First gear on a traction motor, running in an oil bath at about 1,450 rpm.

It drives a hardened spur gear of module 2 with 85 teeth, 20° pressure angle and 20 mm face, at a centre distance of 102 mm. The motor's shaft gives you a 16 mm seat, 23.5 mm long from its shoulder, with a 5 × 5 × 16 key and an M5 thread in its end for a 25 mm washer. The gear's face lies 2 to 22 mm from that shoulder.

The motor is lifted out for service with the pinion still on it, through a 42 mm hole. Drive torque peaks at 6.7 N m, and the brake, which sits on the same shaft, holds with 8 N m. Driving loads one flank of each tooth, braking the other. Yearly need: 20.

The centre distance fixes the teeth: 2 × 102/2 − 85 = 17, which at 20° is just enough to avoid undercut. The tips measure 38 mm and pass the 42 mm hole with 2 mm all round.

The brake's 8 N m puts 470 N on the pitch circle. Tooth bending is only about 40 MPa, but the flanks see some 430 MPa of contact pressure. That is close to what a normalised steel bears for long, so the pinion is 16MnCr5, hobbed and case hardened. Its bore is ground afterwards to remove distortion.

It is 24 mm wide and overlaps the gear by 2 mm at each end, so small errors in height cost no contact. It also stands 0.5 mm past the shaft's end, and the washer therefore clamps it against the shoulder. The broached keyway lies under a tooth and leaves 3.9 mm to the root circle.

The part in build123d (millimetres):

```python
"""Motor pinion."""

import math
from build123d import *

def sin(angle):
    return math.sin(math.radians(angle))


def cos(angle):
    return math.cos(math.radians(angle))


def tan(angle):
    return math.tan(math.radians(angle))


def polar(radius, angles, x=0):
    return [(x + radius * cos(a), radius * sin(a)) for a in angles]


SIDES = (-1, 1)
SPUR_M = 2
PINION_N = 17
BACKLASH = 0.1
PINION_BORE = 16
PINION_W = 24
MOTOR_KEY = (5, 5, 16, 3, 2.3)


def keyed_bore(d, key):
    """A bore with its keyway toward +x."""
    with BuildSketch() as sketch:
        Circle(d / 2)
        Rectangle(d / 2 + key[4], key[0], align=(Align.MIN, Align.CENTER))
    return sketch.sketch


def flank(module, teeth, shift, backlash, radii):
    """Half the angle of a 20 degree involute tooth at each radius."""
    base = module * teeth / 2 * cos(20)
    involute = lambda r: math.sqrt((r / base) ** 2 - 1) - math.acos(base / r) if r > base else 0
    half = (math.pi / 2 + 2 * shift * tan(20) - backlash / module) / teeth + involute(module * teeth / 2)
    return [math.degrees(half - involute(r)) for r in radii]


def all_round(edges, count):
    """The face inside so many copies of one tooth's edges."""
    with BuildSketch() as sketch:
        add(Face(Wire([edge.rotate(Axis.Z, 360 * k / count) for k in range(count) for edge in edges])))
    return sketch.sketch


def spur_outline(teeth):
    """A spur gear's outline, with a tooth toward +x."""
    root, tip = SPUR_M * (teeth / 2 - 1.25), SPUR_M * (teeth / 2 + 1)
    start = max(root, SPUR_M * teeth / 2 * cos(20))
    radii = [start, (start + tip) / 2, tip]
    halves = flank(SPUR_M, teeth, 0, BACKLASH, radii)
    with BuildLine() as tooth:
        for way in SIDES:
            ThreePointArc(*[polar(r, [way * h])[0] for r, h in zip(radii, halves)])
            if start > root:
                Line(polar(root, [way * halves[0]])[0], polar(start, [way * halves[0]])[0])
        Line(*polar(tip, [-halves[2], halves[2]]))
        Line(*polar(root, [halves[0], 360 / teeth - halves[0]]))
    return all_round(tooth.edges(), teeth)


with BuildPart() as pinion:
    extrude(spur_outline(PINION_N), PINION_W)
    extrude(keyed_bore(PINION_BORE, MOTOR_KEY), PINION_W, mode=Mode.SUBTRACT)

result = pinion.part
```
